Two finger cranks in an air gripper are driven by one cross pin, and each needs its own rolling contact.
1. The pin is hardened and ground, 2.02 mm in diameter, and fixed in a rod head with a 3.8 mm slot. Both rolling pieces share that slot side by side.
2. Each works in a hardened steel fork, 3.05 mm wide and 1.6 mm thick, lying 0.1 to 1.7 mm from the slot's middle.
3. The fork presses with up to 29 N, reversing twice in each of 180 cycles a minute.
4. The two pieces turn opposite ways.
5. They are greased once, for life.
6. Our grinders can't enter bores under 3 mm. We need 40,000 a year.

A plain ring in 100Cr6, turned, hardened and ground outside, is enough. The 3 mm outside leaves 0.05 mm in the fork, so it touches one flank at a time and can roll.

Contact decides the steel: 29 N on a 1.6 mm line at 1.5 mm radius gives about 660 MPa, which needs a hardened surface. On the pin the load is only 29 / (2.02 × 1.55) = 9 MPa.

The bore can't be ground, so it is reamed to 2.05 mm before hardening. That gives 0.03 mm of play, with room for a little distortion. Each ring is 1.85 mm long; two take 3.7 mm of the slot and leave 0.1 mm. That also covers nearly all of the fork's thickness. Small chamfers, 0.1 mm outside and 0.15 mm in the bore, take off the sharp edges without shortening the contact much.

The model, in OpenSCAD:

```openscad
// Roller.

$fn = 96;

BREAK = 0.15;  // broken edge on small turned pieces

// one in each fork, as they turn opposite ways
ROLLER_D = 3;
ROLLER_BORE = 2.05;
ROLLER_L = 1.85;
ROLLER_CHAMFER = 0.1;

module ring(d, bore, length, edge, lead_in) {
    r = d / 2;
    bore_r = bore / 2;
    top = length / 2;

    rotate_extrude()
        polygon([
            [bore_r, -top + lead_in],
            [bore_r + lead_in, -top],
            [r - edge, -top],
            [r, -top + edge],
            [r, top - edge],
            [r - edge, top],
            [bore_r + lead_in, top],
            [bore_r, top - lead_in]
        ]);
}

ring(ROLLER_D, ROLLER_BORE, ROLLER_L, ROLLER_CHAMFER, BREAK);
```
